- Shortens the stroke of an oil-filled shock absorber by 4 mm; two or three are fitted to each shock that needs them.
- Sits on a polished 5 mm rod and must stay where it is pushed.
- Inside the shock it sits under the piston. The piston has 1.5 mm oil holes on a 12 mm circle, which must stay open. The rod tapers from 5 to 4.2 mm over its last 1.2 mm below the piston.
- At full stretch it lands on a metal floor with a 5.3 mm hole.
- Outside, the same piece sits under a 12 mm rubber bumper.
- Landing load: about 300 N.
- Silicone oil inside, water and grit outside. It must not scratch the rod.
- 200 a year.

The piece lands on metal and grips a polished rod, so it should be softer than both and indifferent to oil and water. Acetal is all that, and it turns cleanly from rod: drilled, reamed, parted off and faced.

The oil holes begin 5.25 mm from the axis. An outside diameter of 9 mm stays 0.75 clear of them. On the floor it bears on a ring from 5.5 to 9 mm, 40 mm², so 300 N make 8 MPa, which acetal stands easily.

The bore is reamed to 4.92, which is 0.08 under the rod. It stretches by 1.6 % and holds by friction, with no groove to weaken the rod. Both mouths have a 0.3 mm chamfer, so it starts squarely from either end and doesn't scrape the rod. Next to the piston the taper takes away some of the grip, but more than 2 mm of the 4 still hold.

The length is the 4 mm of stroke to be removed. Two in a row remove 8.

The part in OpenSCAD (millimetres):

```openscad
// Travel spacer.

$fn = 96;

TRAVEL_SPACER_BORE = 4.92;
TRAVEL_SPACER_CHAMFER = 0.3;
TRAVEL_SPACER = 4;

// A sleeve about z, its bore chamfered at both ends.
module spacer(d, bore, length, chamfer) {
    rotate_extrude()
        polygon([
            [bore / 2 + chamfer, 0],
            [d / 2, 0],
            [d / 2, length],
            [bore / 2 + chamfer, length],
            [bore / 2, length - chamfer],
            [bore / 2, chamfer]
        ]);
}

spacer(9, TRAVEL_SPACER_BORE, TRAVEL_SPACER, TRAVEL_SPACER_CHAMFER);
```
